Three small wheels carry a scrubber's squeegee at the right height, and each needs an arm that holds its axle out from the stainless strip clamping the rubber blade. The wheel is 51 mm in diameter and 22 wide and turns on a shoulder screw with an M8 end, beside a 2.5 mm washer; its axle stands 45 mm out from the strip, which is 2 mm thick and 32 mm high. All three arms point along the direction of travel, so that the wheels run straight; the squeegee has a curved strip in front and another behind, and the two arms on the front one meet it 23° off square, the third, on the rear one, squarely. Two wheels have their axle 4.6 mm below the strip's lower edge and the third 1.8 mm below, yet one part should serve all three, 6,000 a year; it must bear 60 N on one wheel, and it is always wet.

A flat arm standing on edge is stiff in the direction of the load and needs no bend. I laser-cut it from 3 mm stainless 304, tumble the edges, and weld it to the strip, which is stainless too.

To serve both axle heights the same piece is simply welded on higher or lower. Measured from the axle, the strip covers 4.6 to 36.6 mm at two places and 1.8 to 33.8 at the third. The weld edge runs from 6 to 32 mm and so lies on the strip every time. At the two skewed places the square-cut edge touches the strip only on the wheel's side and gapes 1.3 mm on the other, where the weld must fill the gap with filler rod.

From there the arm slopes down to a rounded end with an 8.2 mm hole for the M8 thread; the screw's shoulder clamps against the plate. The strip is curved, but the wheel's rim stays at least 8 mm from it everywhere.

At the weld, 60 N x 45 mm on a section of 3 x 26 mm gives 8 MPa. The wheel's middle also lies 15 mm to the side of the plate's, and the twist of 60 N x 15 mm adds 12 MPa of shear. Together that is 23 MPa at most, about a ninth of the yield strength of 304.

The part in OpenSCAD (millimetres):

```openscad
/* Wheel lug. x = 0 is the face of the strip, and the arm points to -x; z = 0 lies 29 below the axle.
STRIP_Z is a nominal strip whose lower edge is 3 above the axle: the lug is welded on 1.6 lower than drawn at two places and 1.2 higher at the third. */

$fn = 96;

STRIP_Z = [32, 64];
LUG_REACH = 45;
GUIDE_Z = 29;

// Arc of radius r that rounds the convex corner p between a and b, counterclockwise
function fillet(a, p, b, r) =
    let (
        u = (p - a) / norm(p - a),
        v = (b - p) / norm(b - p),
        turn = acos(u * v),
        start = atan2(u[1], u[0]) - 90,
        centre = p + r * (v - u) / sin(turn),
        n = ceil($fn * turn / 360)
    )
    [for (i = [0 : n]) centre + r * [cos(start + turn * i / n), sin(start + turn * i / n)]];

module part() {
    p = [
        [0, STRIP_Z[0] + 3],
        [0, STRIP_Z[1] - 3],
        [-12, STRIP_Z[1] - 3],
        [-LUG_REACH - 17, GUIDE_Z + 3],
        [-LUG_REACH - 2, GUIDE_Z - 16]
    ];

    rotate([90, 0, 0])
        linear_extrude(height = 2 * 1.5, center = true)
            polygon(concat(
                [p[0], p[1]],
                fillet(p[1], p[2], p[3], 6),
                fillet(p[2], p[3], p[4], 11),
                fillet(p[3], p[4], p[0], 11)
            ));
}

module hole() {
    translate([-LUG_REACH, 0, GUIDE_Z])
        rotate([90, 0, 0])
            cylinder(h = 2 * 7, r = 8.2 / 2, center = true);
}

difference() {
    part();
    hole();
}
```
